Under the deck and tanks of a solvent bench we need a floor that catches spills and drains them. It must hold 52 litres of acetone, isopropanol or NMP, about 54 kg. Forty a year.

Heights are from the floor, depths from the bench's foremost plane, x from its middle. Side plates stand 1,393 mm apart. The back wall's inner face is 963.5 mm back. The front skin's inner face slopes, 55 mm back at a height of 549 mm and 46 mm back at 574 mm.

All drains lie 440 mm back. At x = 20 mm a drain fitting enters from below: its shoulder is at 519 mm, its spigot 34 mm across and 1.5 mm high. At x = −345 and 385 mm the tanks' 19.05 mm pipes pass down through sleeves of 50.8 × 1.5 mm tube, 65 mm tall, that stand on this floor. Liquid must stay below their tops. The tanks' undersides are at 595 mm.

Liquid may stand here until someone opens the drain, and every edge is a welded seam, so the basin is 316L, whose low carbon protects the welds. It is 1.5 mm sheet, laser cut, bent, seal welded and passivated.

The floor falls 30 mm from front and back to a 70 mm wide gutter on the drain line. That is 4.9 degrees in front and 3.5 behind. Filled to the sleeves' tops, the section is about 910 × 65 − 12,600 = 46,500 mm². Over 1,393 mm that makes 65 litres against the 52 required.

The gutter's flat leaves nearly 10 mm beside each sleeve for its weld. The two sleeve holes are 47.8 mm, the sleeves' own bore, so each sleeve stands on the sheet. The drain hole is 34.35 mm, and the 1.5 mm spigot ends flush with the floor.

Front and rear edges turn up 25 mm to lap the walls, the front one leaning with the skin. Liquid at the sleeves' tops stands 11.5 mm above these laps, and even the 52 litres stand over 1 mm above them, so their seams must be tight.

The part in OpenSCAD (millimetres):

```openscad
// Basin. The origin is at the bench's middle, on the drain line (440 mm back) and at the
// underside of the gutter (519 mm above the floor); y runs to the back, z up.

$fn = 96;

WIDTH = 1397;
DEPTH = 965;
SHEET = 1.5;
PLATE = 2;
BEND_R = 2;
FLANGE = 25;
KNEE_Z = 398;
APRON_Z = 705;
TOE_Y = 105;
INNER = WIDTH - 2 * PLATE;
BACK_Y = DEPTH - SHEET;
FIT = 0.35;
BATH_AT = [-345, 450];
SINK_AT = [385, 440];
GUTTER = 70;
DRAIN_Y = SINK_AT[1];
DRAIN_XS = [BATH_AT[0], (BATH_AT[0] + SINK_AT[0]) / 2, SINK_AT[0]];
BOSS_SPIGOT = 34;
BASIN_Z = 519;
BASIN_RISE = 30;
SLEEVE_D = 50.8;
eps = 0.1;

function heading(a, b) = atan2(b[1] - a[1], b[0] - a[0]);
function left(angle) = [-sin(angle), cos(angle)];

// Arc of radius r in the bend at b, about the centre of the sheet's outer radius
function bend(a, b, c, outer, r) =
    let (
        from = heading(a, b),
        to = heading(b, c),
        centre = b + outer * (left(from) + left(to)) / (1 + left(from) * left(to)),
        steps = ceil((to - from) * $fn / 360)
    )
    [for (i = [0:steps]) centre - r * left(from + (to - from) * i / steps)];

// One face of the sheet, at a distance to the left of the line
function face(line, t, distance) =
    let (n = len(line) - 1)
    [
        line[0] + distance * left(heading(line[0], line[1])),
        for (i = [1:n - 1])
            each bend(line[i - 1], line[i], line[i + 1], BEND_R + t, BEND_R + t - distance),
        line[n] + distance * left(heading(line[n - 1], line[n]))
    ];

// Section of a bent sheet that lies to the left of the line. The line turns left at each bend.
module folded(line, t = SHEET) {
    inside = face(line, t, t);
    polygon(concat(
        face(line, t, 0),
        [for (i = [len(inside) - 1:-1:0]) inside[i]]
    ));
}

// A bent sheet that runs along x.
module span(line, length = INNER) {
    rotate([90, 0, 90])
        linear_extrude(length, center = true)
            folded(line);
}

module drain(x, r) {
    translate([x, 0, -eps])
        cylinder(r = r, h = SHEET + 2 * eps);
}

// Floor of the spill basin, falling to a gutter
lean = TOE_Y / (APRON_Z - KNEE_Z);
back = BACK_Y - DRAIN_Y;
lap = [
    for (z = [BASIN_RISE + FLANGE, BASIN_RISE])
        [(APRON_Z - BASIN_Z - z) * lean + SHEET * sqrt(1 + pow(lean, 2)) - DRAIN_Y, z]
];

difference() {
    span(concat(lap, [
        [-GUTTER / 2, 0],
        [GUTTER / 2, 0],
        [back, BASIN_RISE],
        [back, BASIN_RISE + FLANGE]
    ]));
    drain(DRAIN_XS[1], (BOSS_SPIGOT + FIT) / 2);
    for (x = [DRAIN_XS[0], DRAIN_XS[2]])
        drain(x, SLEEVE_D / 2 - SHEET);
}
```
